- Job: one of four points on which a quartz photomask rests inside its storage box.
- Datum: the flat top of a plastic post, 4 mm across, with a blind hole 2.0 mm in diameter and 5.5 mm deep.
- The glass must lie 2.0 mm above that face.
- Load: up to 11.2 N straight down, if only two of the four points carry a jolt.
- It must shed no particles, lead static from the glass into the post, and stay put without glue through washing at 50 °C. A worn one is pulled out and replaced.
- 20,000 a year.

Rubbing on quartz without shedding, while draining charge, points to a dissipative PEEK. At 20,000 a year it is injection moulded, with the gate on the shank's end, where the post hides it.

The head is 3 mm across and 2 mm high. Its underside seats on the post, so the head alone sets the glass height, not how deep the hole is. A 0.7 mm radius round the top leaves a flat 1.6 mm across, with no sharp edge to scrape. At 11.2 N the flat sees 11.2 / 2.0 = 5.6 MPa.

The shank is 2.02 mm across and 4.5 mm long, so it ends 1 mm short of the hole's bottom. Three small ribs bring it to 2.10 mm. They take most of the squeeze, which spares the post's 1 mm wall and still lets the pin be pulled. The shank's end is tapered to find the hole.

CAD program (build123d, mm):

```python
"""Support pin. The mask lies on its rounded head, which seats on the post; three ribs on the shank grip in the post's hole."""

from build123d import *

LEAD = 0.3
SEAT_Z = 16.5
POST_TOP = 14.5
SUPPORT_D = 3
SEAT_D, SHANK_D, SHANK_L, GRIP_RIBS, GRIP_RIB_D, GRIP_PROUD = 1.6, 2.02, 4.5, 3, 0.6, 0.04
STANDING, HANGING = (Align.CENTER, Align.CENTER, Align.MIN), (Align.CENTER, Align.CENTER, Align.MAX)

with BuildPart() as support:
    with BuildSketch():
        Circle(SHANK_D / 2)
        with PolarLocations(SHANK_D / 2 + GRIP_PROUD - GRIP_RIB_D / 2, GRIP_RIBS):
            Circle(GRIP_RIB_D / 2)
    extrude(amount=-SHANK_L)
    Cone(SHANK_D / 2 - LEAD, SHANK_D / 2 - LEAD + SHANK_L / 2, SHANK_L, align=HANGING, mode=Mode.INTERSECT)
    Cylinder(SUPPORT_D / 2, SEAT_Z - POST_TOP, align=STANDING)
    fillet(support.edges().sort_by(Axis.Z)[-1], (SUPPORT_D - SEAT_D) / 2)

result = support.part
```
